A bench hot plate has a metal rim that stays too hot to touch at the top settings. The user has to be warned on the control panel, which is powder-coated steel, flat, and slopes 36° towards a person standing in front of it.

Measured from the panel's centreline and lower edge, the free area runs from 104 mm left to 6 mm right of centre, and from 2 to 55 mm up the slope. A controller's front lies to the right of it. The panel gets warm, about 50 °C, and is wiped with isopropanol. The warning must stay on for the life of the unit. 1,000 a year; the text will be supplied later.

The warning has to be read at arm's length, so I make it large: 56 x 38 mm, centred 54 mm left of the centreline and 26 mm up the slope. That leaves 32 mm to the controller's side of the area and room at the panel's bends, where a label would lift.

It is self-adhesive PET film, 0.2 mm thick, which stands the warmth and the isopropanol. Bare print may not stand the wiping, so the text lies under a clear PET overlay, which is part of the 0.2 mm. Nothing has to be drilled in the panel. A steel-rule die cuts the outline. The corners have a radius of 1.5 mm, because a wiping cloth catches and peels square ones.

The part in build123d (millimetres):

```python
"""Warning label. The origin is the centre of its adhesive back, not the panel's datum; the print faces +z."""

from build123d import *

WARNING = (56, 38)
LABEL_T, LABEL_R = 0.2, 1.5
size = WARNING

with BuildPart() as label:
    with BuildSketch():
        RectangleRounded(*size, LABEL_R)
    extrude(amount=LABEL_T)

result = label.part
```
